- Carries the magnet of an angle sensor on the rear shaft of a small motor.
- Datum: the motor's rear face, distances measured backward along the shaft.
- Shaft: 3 mm diameter, ends at 4.5 mm. A fixed boss round it, 9.92 mm across, ends at 1 mm.
- Magnet: 6 mm diameter, 2.5 mm thick, magnetised across its diameter; its outer face must lie at 7 mm.
- Sensor board: surface at 9 mm. Its supports leave a round space 10 mm across up to 1.8 mm, and 12 mm beyond.
- Motion: 2,500 rpm in both directions with frequent reversals; no outside load.
- The field at the sensor must not be weakened or pulled off centre.
- Warm, dry housing; 2,000 a year.

A steel hub would draw off part of the magnet's field, so I turn this one from brass C360, which is non-magnetic and cuts freely.

The magnet's pocket and the shaft's bore are cut in one chucking, because any offset between them shows up as an angle error at the sensor. The pocket is 6.06 mm and the bore 3.03 mm in diameter; the small play is for adhesive, which is enough as the only load is the inertia of hub and magnet.

The length follows from the positions given: 2.5 mm of pocket and 3 mm of bore make 5.5 mm. The shaft's end then meets the magnet's back at 4.5 mm, and the hub stops 0.5 mm short of the fixed boss. An outside diameter of 8 mm leaves 0.97 mm of wall round the magnet and about 1 mm to the nearest support.

The model, in CadQuery:

```python
"""Magnet hub. The magnet's pocket opens at z = 0, which lies 7 mm behind the motor's rear face; z runs toward the motor."""

import cadquery as cq

EDGE_BREAK = 0.3
LEAD_IN = 0.2  # chamfer of the pocket's mouth and of the outer edges
BOND_PLAY = 0.06
ROTOR_SHAFT_D = 3
HUB_D, HUB_L = 8, 5.5
ENCODER_MAGNET_D, ENCODER_MAGNET_H = 6, 2.5


def turned(points):
    """A solid of revolution about z from a half section of (radius, z)."""
    return cq.Workplane("XZ").polyline(points).close().revolve(360, (0, 0), (0, 1))


outer, pocket, bore = HUB_D / 2, (ENCODER_MAGNET_D + BOND_PLAY) / 2, (ROTOR_SHAFT_D + BOND_PLAY / 2) / 2

result = turned([
    (pocket + LEAD_IN, 0),
    (outer - LEAD_IN, 0),
    (outer, LEAD_IN),
    (outer, HUB_L - LEAD_IN),
    (outer - LEAD_IN, HUB_L),
    (bore + EDGE_BREAK, HUB_L),
    (bore, HUB_L - EDGE_BREAK),
    (bore, ENCODER_MAGNET_H),
    (pocket, ENCODER_MAGNET_H),
    (pocket, LEAD_IN),
])
```
